Closes a gear housing in a powered hand and carries the loaded end of its worm shaft.
- Datum: the housing's flat outer face, 10 mm wide between its rounded corners. The worm goes in here through a 7.5 mm bore; the mouth may be opened out to suit the plug over 4.2 mm of depth. Deeper than 1.9 mm, the gear wheel's pocket cuts away over a quarter of its wall.
- The worm's thrust shoulder, 4.4 mm across, lies 3.3 mm below that face. From it a hardened journal, 2.98 mm in diameter and 2.5 mm long, points outward.
- The worm needs 0.1 mm of end play, without shims or setting by feel.
- A bag hanging on the finger pushes outward with 1,340 N and sideways with 630 N, at rest. Turning, the thrust stays under 200 N.
- The housing is aluminium. The plug must come out for service.
- Greased for life; 900 a year.

The plug must hold 1,340 N and still come out, so it is a screw: M8 × 0.5, whose core passes the worm. Past its lead-in the thread is 2.1 mm long, and the pocket takes part of its hold. It shears over about 22 mm² of aluminium, so at some 61 MPa.

End play comes from one length. A flange, 8.8 × 0.7 mm, lands on the housing's face, and the thrust face lies 3.2 mm below it. The worm's shoulder is at 3.3 mm, so 0.1 mm is left when the plug is screwed home. I turn thrust face, thread and flange seat in one chucking to keep that length true. A relief 0.8 mm wide behind the thread lets the flange seat fully.

The bag presses on the ring between the 3.03 mm bore and the 4.4 mm shoulder, 8 mm²: 168 MPa at rest, which asks for phosphor bronze and not a plastic. The bore runs right through. A slot across the flange, 1.5 mm wide and 0.4 mm deep, takes the key.

The model, in OpenSCAD:

```openscad
// Bearing plug. The worm's plain bearing at the palm: its face takes the thrust of the grip. Screwed home on its flange, it leaves the worm its end play.
// z = 0 is the thrust face, and z points out of the housing, whose outer face is at z = 3.2. WORM_SHOULDERS and HOUSING_PALM count from the gear wheel's axis.

$fn = 96;
eps = 0.01;

LEAD_IN = 0.3;
WORM_SHOULDERS = [-11.15, 5.1];
PLUG_BORE = 3.03;
PLUG_D = 8;
PLUG_FLANGE_D = 8.8;
PLUG_FLANGE_T = 0.7;
PLUG_RELIEF = [7.3, 0.8];
PLUG_SLOT_W = 1.5;
PLUG_SLOT_DEPTH = 0.4;
END_PLAY = 0.1;
HOUSING_PALM = 8.4;
PLUG_Y = WORM_SHOULDERS[1] + END_PLAY;
PLUG_L = HOUSING_PALM - PLUG_Y;

r = PLUG_D / 2;
relief_d = PLUG_RELIEF[0];
relief_w = PLUG_RELIEF[1];
top = PLUG_L + PLUG_FLANGE_T;

difference() {
    rotate_extrude()
        polygon([
            [0, 0], [r - LEAD_IN, 0], [r, LEAD_IN], [r, PLUG_L - relief_w],
            [relief_d / 2, PLUG_L - relief_w], [relief_d / 2, PLUG_L],
            [PLUG_FLANGE_D / 2, PLUG_L], [PLUG_FLANGE_D / 2, top], [0, top]
        ]);
    translate([0, 0, -eps])
        cylinder(d = PLUG_BORE, h = top + 2 * eps);
    translate([-PLUG_D, -PLUG_SLOT_W / 2, top - PLUG_SLOT_DEPTH])
        cube([2 * PLUG_D, PLUG_SLOT_W, PLUG_SLOT_DEPTH + eps]);
}
```
